- Joins the touchscreen head of a delivery cart to the top of its mast.
- Datum: the front edge of the mast's top, on the centreline. A slope leaning back 15 degrees rises from it; u is measured up that slope.
- The mast ends in a welded aluminium neck: a U of 2.5 mm sheet, 125 wide, 70 deep and 110 high, with 8 mm rear corners. It is open at the top and along the slope, and this part closes both. The neck's sloping edges lie 3 mm behind the slope, measured square to it.
- The head's flat back lies on the slope, held by four M5 screws from the front at x = ±40, u = 25 and 85.
- Cables enter the head at u = 31 through a grommet whose 30.4 mm lip stands out behind the head's back.
- Load: a head of about 1.5 kg, and hands pressing its screen and stop button.
- In plain view. 200 a year.

The neck is open on two sides that meet at an edge, so one sheet with one bend closes both. I use 3 mm 5052 aluminium: it bends at a radius of one thickness and welds to the aluminium neck. Powder coat covers the dressed seams.

The sloping face is the seat for the head. It runs the neck's full 125 mm width, so the head rests on a broad face instead of on the neck's thin edges. The top runs back to the neck's rear wall, with its corners rounded to 8 mm to match.

Once welded, the neck leaves no room to hold loose nuts. M5 clinch nuts therefore go into four holes before welding. The cable hole is 38 mm, which clears the grommet's lip by almost 4 mm all round, so the head lies flat.

The part in CadQuery (millimetres):

```python
"""Head bracket. Closes the neck's slope and top, and carries the head.

The origin is the middle of the mast's top, 35 behind the brief's datum; the front is -y.
Heights up the slope count from 15 below the datum: the holes' y is u + 15.
"""

from math import cos, radians, sin, tan
import cadquery as cq

PLATE = 3
LARGE_WAY = 28
MAST_W = 125
MAST_D = 70
MAST_R = 8
NECK_H, NECK_HOLES, NECK_WAY = 110, [(x, y) for x in (-40, 40) for y in (40, 100)], 46
LEAN, HEAD_DROP = 15, 15                                # the head leans back, and hangs below the top of the tube
CLINCH = {4: (5.4, 7.9, 2), 5: (6.4, 8.7, 2), 6: (8.7, 11, 4)}   # shank, body, height

lean = radians(LEAN)
rear, slope, top = MAST_D / 2, tan(lean), NECK_H + PLATE
toe = PLATE * sin(lean)
inside = PLATE / cos(lean) - rear                       # y of the slope's inner face at z = 0
face = cq.Plane(
    origin=(0, -rear - HEAD_DROP * sin(lean), -HEAD_DROP * cos(lean)),
    xDir=(1, 0, 0),
    normal=(0, -cos(lean), sin(lean)),
)                                                       # x across, y up its back, z forward

part = (
    cq.Workplane("YZ")
    .polyline([
        (rear, top),
        (top * slope - rear, top),
        (toe * slope - rear, toe),
        (inside, 0),
        (inside + NECK_H * slope, NECK_H),
        (rear, NECK_H),
    ])
    .close()
    .extrude(MAST_W / 2, both=True)
)

# The bend: inner radius PLATE, outer radius 2 * PLATE
part = part.edges(cq.selectors.NearestToPointSelector((0, top * slope - rear, top))).fillet(2 * PLATE)
part = part.edges(cq.selectors.NearestToPointSelector((0, inside + NECK_H * slope, NECK_H))).fillet(PLATE)

# The top's rear corners
part = part.edges("|Z").fillet(MAST_R)

holes = cq.Workplane(face).pushPoints(NECK_HOLES).circle(CLINCH[5][0] / 2).extrude(2 * PLATE, both=True)
way = cq.Workplane(face).center(0, NECK_WAY).circle((LARGE_WAY + 10) / 2).extrude(2 * PLATE, both=True)

result = part.cut(holes).cut(way)
```
